A water turbine in a pool cleaner needs six loose blades, 360,000 a year.

Each hangs in a socket of the hub, 17 from the shaft's axis. The socket is 49 long with a 6.7 bore at mid-length, opening 0.6° toward both ends. Its mouth runs from 17° on one side of the outward radius to 68° on the other.

The chamber's round wall lies 48.5 from the shaft on the wide side and 41.5 on the narrow side; its side walls are at least 50.1 apart. The blade must reach out to catch water on the wide side, fold by itself on the narrow side, and give way to twigs. Folded, it has to clear the next socket, whose outside is 22.4 from the shaft.

At stall one blade may carry 12 N, spread over its face. It runs in chlorinated water with sand, ungreased.

Acetal slides wet without grease and moulds in one shot, so the hinge is simply a bead on the blade's root.

The bead is an oval of 6.2 × 5.4. The socket's mouth is about 4.5 wide, so the blade can only slide in from the end and can't be pulled out.

The blade has a 30 chord. At 46° to the radius its tip reaches 45.5 from the shaft, 3 short of the wide wall. Folded to 90° it reaches 36.4 and passes the narrow side with 5 to spare. It is arched, so the folded blade curves outward round the next socket. A 3.8 round bead stiffens the tip and takes the rubbing where the narrowing wall folds the blade.

Thickness is 2.2 in the middle and 1.7 at the ends, since the mould parts at mid-length. Bending at the root is 12 N × 15 mm over about 31 mm³, or 6 MPa. The root bead is cored from both ends to keep its wall even.

CAD program (CadQuery, mm):

```python
"""Vane. Root bead on the origin, chord along x, arched toward -y."""

from math import cos, radians, sin, tan
import cadquery as cq

DRAFT = 0.6  # degrees
ROTOR_HALF = 24.5
BEAD, TIP_BEAD, VANE_T, VANE_CHORD, VANE_SWEEP = (6.2, 5.4), 3.8, 2.2, 30, 47  # oval root, round tip and arched blade

sweep = radians(VANE_SWEEP)
radius, thin = VANE_CHORD / 2 / sin(sweep), ROTOR_HALF * tan(radians(DRAFT))
blade = [
    (radius - VANE_T / 2, 0),
    (radius - VANE_T / 2 + thin, -ROTOR_HALF),
    (radius + VANE_T / 2 - thin, -ROTOR_HALF),
    (radius + VANE_T / 2, 0),
    (radius + VANE_T / 2 - thin, ROTOR_HALF),
    (radius - VANE_T / 2 + thin, ROTOR_HALF),
]
arch = (
    cq.Workplane("XZ")
    .polyline(blade)
    .close()
    .revolve(2 * VANE_SWEEP, (0, 0, 0), (0, 1, 0))
    .rotate((0, 0, 0), (0, 0, 1), -90 - VANE_SWEEP)
    .translate((VANE_CHORD / 2, radius * cos(sweep), 0))
)

oval = cq.Sketch().rect(BEAD[1], BEAD[0]).vertices().fillet(BEAD[1] / 2 - 0.1)
root = (
    cq.Workplane("XY")
    .placeSketch(oval)
    .extrude(ROTOR_HALF, both=True, taper=DRAFT)
    .rotate((0, 0, 0), (0, 0, 1), -VANE_SWEEP)
)
tip = (
    cq.Workplane("XY")
    .center(VANE_CHORD, 0)
    .circle(TIP_BEAD / 2)
    .extrude(ROTOR_HALF, both=True, taper=DRAFT)
)

# The root bead is cored from both ends
core = (
    cq.Workplane("XY", origin=(0, 0, -ROTOR_HALF))
    .circle(1.3)
    .extrude(ROTOR_HALF - 2, taper=DRAFT)
)

result = arch.union(root).union(tip).cut(core).cut(core.mirror("XY"))
```
